- Soft mount for a 4.1 g flight board, which carries a motion sensor. Three hold one board.
- It slips over a plastic post 2.3 mm across, 2.4 at its foot.
- Datum: the pad at the post's foot, z up. The pad has a shallow rim, 4.5 mm inside at its top and 4.1 at the pad.
- The board lies at z 1.3 to 2.3. Its hole is a slot 3.1 mm wide and about 3.5 long.
- A camera mount screws down on the post and closes the space at z 3.5.
- Rotors shake the frame at about 280 to 620 Hz, and crashes jolt the board sideways.
- Fitted by hand. 90,000 a year.

The board must not touch anything hard, yet it may not rattle. Silicone stays soft from cold to warm and stretches over the board's edge by hand. It is pressed in a mould that parts through the axis, with a pin for the bore.

The free height is 3.9 mm in a 3.5 mm space, so each end is squeezed by 0.2 mm and the grommet sits without play. The groove is 1.0 mm wide, as thick as the board. Its waist is 3.2 mm, slightly tight in the 3.1 mm slot. The 2.2 mm bore grips the post, and 0.5 mm of rubber, squeezed to just under 0.4, stands between post and board.

The flanges are 4.4 mm across and overlap the slot's sides by 0.65 mm. Their edges are rounded by 0.35 mm, which helps them through the slot and into the pad's rim.

CAD program (CadQuery, mm):

```python
"""Grommet. Damping grommet; the board sits in its groove.

z = 0 is its lower end before it is squeezed, 0.2 below the pad. PAD_Z, POST_TOP and BOARD_Z are heights in the whole craft.
"""

import cadquery as cq

PAD_Z = 12.7
POST_TOP = 16.2
BOARD_Z = 14.0
BOARD_T = 1.0
GROMMET_D, GROMMET_WAIST, GROMMET_BORE = 4.4, 3.2, 2.2
GROMMET_SQUEEZE = 0.2  # at each end, between the pad and the camera mount
GROMMET_Z = PAD_Z - GROMMET_SQUEEZE
BOARD_TOP = BOARD_Z + BOARD_T


def turned(*points):
    """Round piece, from the (radius, height) corners of its half section."""
    return cq.Workplane("XZ").polyline(points).close().revolve(360, (0, 0), (0, 1))


under, over, top = BOARD_Z - GROMMET_Z, BOARD_TOP - GROMMET_Z, POST_TOP + GROMMET_SQUEEZE - GROMMET_Z
grommet = (
    turned((GROMMET_BORE / 2, 0), (GROMMET_D / 2, 0), (GROMMET_D / 2, under), (GROMMET_WAIST / 2, under), (GROMMET_WAIST / 2, over),
           (GROMMET_D / 2, over), (GROMMET_D / 2, top), (GROMMET_BORE / 2, top))
    .edges("%CIRCLE")
    .filter(lambda e: e.radius() > GROMMET_D / 2 - 0.01)
    .fillet(0.35)
)

result = grommet
```
